Please design the plate that forms the underside of a small racing quadcopter and ties its arms, posts and camera mount together. The origin is its centre, with the nose towards -x.

- Four arm roots, 12 mm wide and 6 mm thick, lie on top along the 45 degree diagonals. M3 screws enter from below, 21.57 and 41 mm from the centre.
- A 2 mm plate on top of the arms shares their root moment: 10.95 N m when a motor is knocked.
- Each root is open underneath from 3 to 19 mm and from 25 to 37 mm out. Rain must drain from there.
- Four 6 mm posts stand at (-40, ±16.25) and (38.5, ±11.25), with M3 screws from below.
- Two upright plates have tabs 5 mm long, 2 mm thick and 1.8 mm tall, centred at (-31.5, ±15.05).
- Antenna and power lead are tied down at the tail.

It lands on wet grass. We need 2,000 a year.

The moment sets the sheet. Between this plate and the one above the arms it becomes a pull and a push, 8 mm apart: 10.95 / 0.008 = 1,370 N. I use 2 mm 7075-T6, routed and anodised. The narrowest place is beside a drain slot, where at least 7 x 2 mm is left, so the direct stress is about 98 MPa against a yield near 500.

The outline follows the load: a lobe under each root, and an ear round each post. Under every root, a 7 mm hole and a 10 x 5 mm slot let water out of the openings above. Triangular windows between the roots take out metal that lies off the load paths.

The twelve screw holes are 3.2 mm, so that the plate doesn't fight the arms' closer fits. The tab slots are 5.05 x 2.1 mm, with relieved corners, because a round cutter can't leave square ones. Two 5 x 2 mm slots at the tail take the cable ties.

The part in FreeCAD (millimetres):

```python
"""Bottom plate."""

import math
import FreeCAD as App
import Part
from FreeCAD import Vector

PLATE_T = 2
SCREW_HOLE_D = 3.2
LEAD_IN = 0.3  # chamfer at the mouths of the screw holes
ROOT_ANGLE = 45  # the four roots lie on the diagonals of the stack
ROOT_ANGLES = [ROOT_ANGLE + 90 * k for k in range(4)]  # rear right, front right, front left, rear left
STACK_PITCH = 30.5  # standard flight controller pattern, 30.5 x 30.5, M3
STACK_SCREW_R = STACK_PITCH / math.sqrt(2)
ARM_SCREW_R = 41
FRONT_POST = (-40, 16.25)
REAR_POST = (38.5, 11.25)
ARM_W = 12
ROOT_POCKET_X = 31
HUB_W, HUB_BLEND_R = 37, 10
LOBE_R, LOBE_AT = ARM_W / 2, 40.2  # the lobes' round ends, and their centres' distance from the middle
DRAIN_AT, DRAIN_D = 10, 7  # in the bottom plate, under each root's inner opening
DRAIN_SLOT_L, DRAIN_SLOT_W = 10, 5  # in the bottom plate, under each root's pocket
BAY_WINDOW_X, NOSE_WINDOW_END, TAIL_WINDOW_END, BAY_WINDOW_R = 11, 22, 25, 1.6  # in the bottom plate, between the roots
EAR_R = 4.5
NOSE_NOTCH_X, NOSE_NOTCH_R, NOSE_NOTCH_ANGLE = -30, 4, 27
TAIL_NOTCH_X, TAIL_NOTCH_R, TAIL_NOTCH_ANGLE = 37, 3, 45
FLANK_ANGLE = 14  # the rear ears' outer edges, to the centre line
LOBE_LEAN, EAR_BLEND_R = 8, 4  # from the bottom plate's lobes into its ears
TIE_SLOT_X, TIE_SLOT_L, TIE_SLOT_W = 29, 5, 2  # for the cable ties of antenna and power lead
BOTTOM_TIE_Y = 9
CAMERA_BAY = 28.1
TAB_X = -31.5
TAB_W = 5
RELIEF_D = 1.6
TAB_END_PLAY, TAB_SIDE_PLAY = 0.05, 0.1


def polar(radius, angle):
    return radius * math.cos(math.radians(angle)), radius * math.sin(math.radians(angle))


def both_sides(*points):
    return [(x, side * y) for x, y in points for side in (1, -1)]


ARM_SCREWS = [polar(ARM_SCREW_R, angle) for angle in ROOT_ANGLES]
STACK_SCREWS = [polar(STACK_SCREW_R, angle) for angle in ROOT_ANGLES]
POSTS = both_sides(FRONT_POST, REAR_POST)
TAB_SLOTS = both_sides((TAB_X, (CAMERA_BAY + PLATE_T) / 2))
BOTTOM_TIE_SLOTS = both_sides((TIE_SLOT_X, BOTTOM_TIE_Y))


def edge(point, heading, offset=0):
    """A straight edge that passes offset to the left of point."""
    return Vector(*point) + Vector(*polar(offset, heading + 90)), Vector(*polar(1, heading))


def corners_of(*chain):
    """The corners (x, y, radius) of a chain: edge, radius, edge, radius, ..., edge."""
    corners = []
    for (a, way_a), radius, (b, way_b) in zip(chain[::2], chain[1::2], chain[2::2]):
        meet = a + way_a * ((b - a).cross(way_b).z / way_a.cross(way_b).z)
        corners.append((meet.x, meet.y, radius))
    return corners


def mirrored(corners):
    return [(x, -y, radius) for x, y, radius in reversed(corners)]


def line(a, b):
    return Part.LineSegment(a, b).toShape()


def arc(a, middle, b):
    return Part.Arc(a, middle, b).toShape()


def rounded_outline(corners):
    """A polygon through corners (x, y, radius) given clockwise, each filleted."""
    corners = corners[::-1]
    points = [Vector(x, y, 0) for x, y, _ in corners]
    arcs = []
    for i, (_, _, radius) in enumerate(corners):
        point = points[i]
        back = (points[i - 1] - point).normalize()
        ahead = (points[(i + 1) % len(points)] - point).normalize()
        half = back.getAngle(ahead) / 2
        reach = radius / math.tan(half)
        inward = (back + ahead).normalize()
        arcs.append((point + back * reach,
                     point + inward * (radius / math.sin(half) - radius),
                     point + ahead * reach))
    edges = []
    for i, (start, middle, end) in enumerate(arcs):
        previous_end = arcs[i - 1][2]
        if previous_end.distanceToPoint(start) > 1e-6:
            edges.append(line(previous_end, start))
        edges.append(arc(start, middle, end))
    return Part.Wire(edges)


def symmetric_outline(side):
    return rounded_outline(side + mirrored(side))


def bay_window(end):
    """A triangular window between the two roots on either side of +x"""
    half = end - BAY_WINDOW_X
    return rounded_outline([(BAY_WINDOW_X, 0, BAY_WINDOW_R), (end, half, BAY_WINDOW_R), (end, -half, BAY_WINDOW_R)])


def round_slot(length, width):
    """A slot along x with round ends, length overall"""
    r = width / 2
    x = length / 2 - r
    return Part.Wire([
        line(Vector(-x, -r, 0), Vector(x, -r, 0)),
        arc(Vector(x, -r, 0), Vector(x + r, 0, 0), Vector(x, r, 0)),
        line(Vector(x, r, 0), Vector(-x, r, 0)),
        arc(Vector(-x, r, 0), Vector(-x - r, 0, 0), Vector(-x, -r, 0)),
    ])


def tab_slot():
    """The slot for a camera plate's tab, its corners relieved for the cutter"""
    length, width = TAB_W + TAB_END_PLAY, PLATE_T + TAB_SIDE_PLAY
    x, y, r = length / 2, width / 2, RELIEF_D / 2
    inner = x - RELIEF_D
    return Part.Wire([
        line(Vector(x, -y, 0), Vector(x, y, 0)),
        arc(Vector(x, y, 0), Vector(x - r, y + r, 0), Vector(inner, y, 0)),
        line(Vector(inner, y, 0), Vector(-inner, y, 0)),
        arc(Vector(-inner, y, 0), Vector(-x + r, y + r, 0), Vector(-x, y, 0)),
        line(Vector(-x, y, 0), Vector(-x, -y, 0)),
        arc(Vector(-x, -y, 0), Vector(-x + r, -y - r, 0), Vector(-inner, -y, 0)),
        line(Vector(-inner, -y, 0), Vector(inner, -y, 0)),
        arc(Vector(inner, -y, 0), Vector(x - r, -y - r, 0), Vector(x, -y, 0)),
    ])


def through_plate(wire):
    return Part.Face(wire).extrude(Vector(0, 0, PLATE_T))


NOSE_NOTCH = (edge((NOSE_NOTCH_X, 0), 90), NOSE_NOTCH_R, edge(FRONT_POST, 180 - NOSE_NOTCH_ANGLE, EAR_R), EAR_R)
TAIL_NOTCH = (EAR_R, edge(REAR_POST, 180 + TAIL_NOTCH_ANGLE, EAR_R), TAIL_NOTCH_R, edge((TAIL_NOTCH_X, 0), -90))

rear_lobe, front_lobe = (polar(LOBE_AT, angle) for angle in ROOT_ANGLES[:2])
side = corners_of(
    *NOSE_NOTCH, edge(FRONT_POST, 0, EAR_R), EAR_BLEND_R,
    edge(front_lobe, 90 + LOBE_LEAN, LOBE_R), LOBE_R, edge(front_lobe, -ROOT_ANGLE, LOBE_R), HUB_BLEND_R,
    edge((0, HUB_W / 2), 0), HUB_BLEND_R,
    edge(rear_lobe, ROOT_ANGLE, LOBE_R), LOBE_R, edge(rear_lobe, -90 - LOBE_LEAN, LOBE_R), EAR_BLEND_R,
    edge(REAR_POST, -FLANK_ANGLE, EAR_R), *TAIL_NOTCH)
plate = through_plate(symmetric_outline(side))

origin, up = Vector(0, 0, 0), Vector(0, 0, 1)
openings = []
for angle in ROOT_ANGLES:
    openings.append(Part.makeCylinder(DRAIN_D / 2, PLATE_T, Vector(*polar(DRAIN_AT, angle))))
    drain_slot = through_plate(round_slot(DRAIN_SLOT_L, DRAIN_SLOT_W))
    openings.append(drain_slot.translated(Vector(ROOT_POCKET_X, 0, 0)).rotated(origin, up, angle))
openings.append(through_plate(bay_window(TAIL_WINDOW_END)))
openings.append(through_plate(bay_window(NOSE_WINDOW_END)).rotated(origin, up, 180))
for x, y in TAB_SLOTS:
    openings.append(through_plate(tab_slot()).translated(Vector(x, y, 0)))
for x, y in BOTTOM_TIE_SLOTS:
    openings.append(through_plate(round_slot(TIE_SLOT_L, TIE_SLOT_W)).translated(Vector(x, y, 0)))
for x, y in ARM_SCREWS + STACK_SCREWS + POSTS:
    openings.append(Part.makeCylinder(SCREW_HOLE_D / 2, PLATE_T, Vector(x, y, 0)))
plate = plate.cut(openings)

mouth_r = SCREW_HOLE_D / 2 + LEAD_IN
plate = plate.cut([Part.makeCone(mouth_r, 0, mouth_r, Vector(x, y, 0)) for x, y in ARM_SCREWS + STACK_SCREWS + POSTS])

result = plate
Part.show(result)
```
